This pipe carries gas from a diffusion pump's barrel to its backing flange. Heights are from the barrel's lower end, distances from its upright axis.

- Barrel: 120.65 mm outside, with a 26.5 mm port centred at 98 mm.
- Backing flange: faces up, axis at 138 mm. Its socket is 34.3 mm across with its floor at 185 mm; the bore beyond is 29 mm.
- An oil baffle goes in from above: discs 28.6 mm across, the lowest resting at 160 mm, the highest ending at 175.2 mm. A DIN 472 circlip for a 29 mm bore, 1.2 mm thick, must keep it down during roughing.
- A water tube is wound round the outside.
- Vacuum inside, 1 bar outside; oil vapour, acetone, alcohol.
- As few vacuum joints as possible.
- 200 a year.

One bend joins a level port to an upright flange without any joint between. I use 304 pipe of 33.7 x 3.6 mm, whose bore matches the 26.5 mm port and whose outside fits the 34.3 mm socket.

It is bent on a mandrel at 60 mm radius. The bend ends at 158 mm height, so the baffle's seat at 160 mm lies in straight pipe. The arm keeps about 18 mm of straight between barrel and bend.

The riser is bored to 29 mm from the top down to 160 mm. That leaves a 1.25 mm ledge for the lowest disc. The circlip groove, 30.4 mm across and 1.3 mm wide, starts at 176 mm, 0.8 mm above the top disc. The thick pipe wall pays off here: 1.65 mm remains behind the groove.

The barrel end is milled to a saddle of 60.3 mm radius, so it sits closely on the wall for a vacuum-tight weld.

CAD program (FreeCAD, mm):

```python
"""Foreline."""

import FreeCAD as App
import Part
from FreeCAD import Vector

HEIGHT = 280
BARREL_D = 120.65
BARREL_R = BARREL_D / 2
PIPE_D, PIPE_WALL, PIPE_BEND = 33.7, 3.6, 60  # DN25 pipe
PIPE_BORE = PIPE_D - 2 * PIPE_WALL
ARM_Z, RISER_X, RISER_TOP, RISER_BORE = 98, 138, 189, 29
VG25_THICK, VG25_SOCKET_H = 8, 4  # weld socket
PIPE_TOP = RISER_TOP - VG25_THICK + VG25_SOCKET_H
BAFFLE_Z = 160
CLIP_D = 30.4
CLIP_GROOVE_W = 1.3
CLIP_Z = 176


def bent_rod(d):
    """Solid rod along the arm, round the bend and up the riser."""
    bend_x = RISER_X - PIPE_BEND
    bend_z = ARM_Z + PIPE_BEND
    arm = Part.makeCylinder(d / 2, bend_x, Vector(0, 0, ARM_Z), Vector(1, 0, 0))
    circle = Part.makeCircle(d / 2, Vector(bend_x, 0, ARM_Z), Vector(1, 0, 0))
    disc = Part.Face(Part.Wire(circle))
    bend = disc.revolve(Vector(bend_x, 0, bend_z), Vector(0, -1, 0), 90)
    riser = Part.makeCylinder(d / 2, PIPE_TOP - bend_z, Vector(RISER_X, 0, bend_z))
    return arm.multiFuse([bend, riser]).removeSplitter()


foreline = bent_rod(PIPE_D).cut(bent_rod(PIPE_BORE))
foreline = foreline.cut(Part.makeCylinder(BARREL_R, HEIGHT))  # saddle
foreline = foreline.cut(
    Part.makeCylinder(RISER_BORE / 2, PIPE_TOP - BAFFLE_Z, Vector(RISER_X, 0, BAFFLE_Z))
)
foreline = foreline.cut(
    Part.makeCylinder(CLIP_D / 2, CLIP_GROOVE_W, Vector(RISER_X, 0, CLIP_Z))
)

result = foreline.removeSplitter()
Part.show(result)
```
